Design the lid through which a technician changes the backup battery of a welding robot. It closes a 56 × 80 mm opening in a 4 mm steel panel, over four M4 threads at ±28 and ±46 mm from the opening's centre. It also carries the battery board, 50 × 74 × 1.6 mm, on four M3 standoffs 12 mm long at ±20 and ±32 mm, so that board and lid come out together on their leads. Neighbouring parts limit it to 80 mm wide and 115 mm high. There is spatter and dust outside, and sealant goes under its edge. It carries only the board's weight; 300 a year.

With only a small board to carry, a flat plate of 2 mm DC01 is enough. It is laser cut, deburred and painted.

At 72 × 102 mm it overlaps the opening by 8 mm at the sides and 11 mm at the ends, which gives the sealant a continuous land. The four 4.5 mm holes for the M4 screws lie in the end strips, with 3.75 mm between hole and opening.

Four 3.4 mm holes take the M3 screws that hold the standoffs from outside. The board then hangs on the lid and passes the opening with 3 mm to spare on each side. No bracket is needed inside the box. The corners are rounded to 5 mm.

The model, in CadQuery:

```python
"""Battery cover."""

import cadquery as cq

CLEARANCE = {3: 3.4, 4: 4.5, 5: 5.5, 6: 6.6, 8: 9, 10: 11}
COVER_T = 2


def corners(x, y):
    return [(x, y), (-x, y), (-x, -y), (x, -y)]


BATTERY_COVER = (72, 102)
BATTERY_COVER_SCREWS = corners(28, 46)
BOARD_HOLES = corners(20, 32)

thickness = COVER_T
holes = [(BATTERY_COVER_SCREWS, CLEARANCE[4]), (BOARD_HOLES, CLEARANCE[3])]

sheet = (
    cq.Workplane("XY")
    .box(*BATTERY_COVER, thickness, centered=(True, True, False))
    .edges("|Z")
    .fillet(5)
)
for points, d in holes:
    sheet = sheet.cut(cq.Workplane("XY").pushPoints(points).circle(d / 2).extrude(thickness))

result = sheet
```
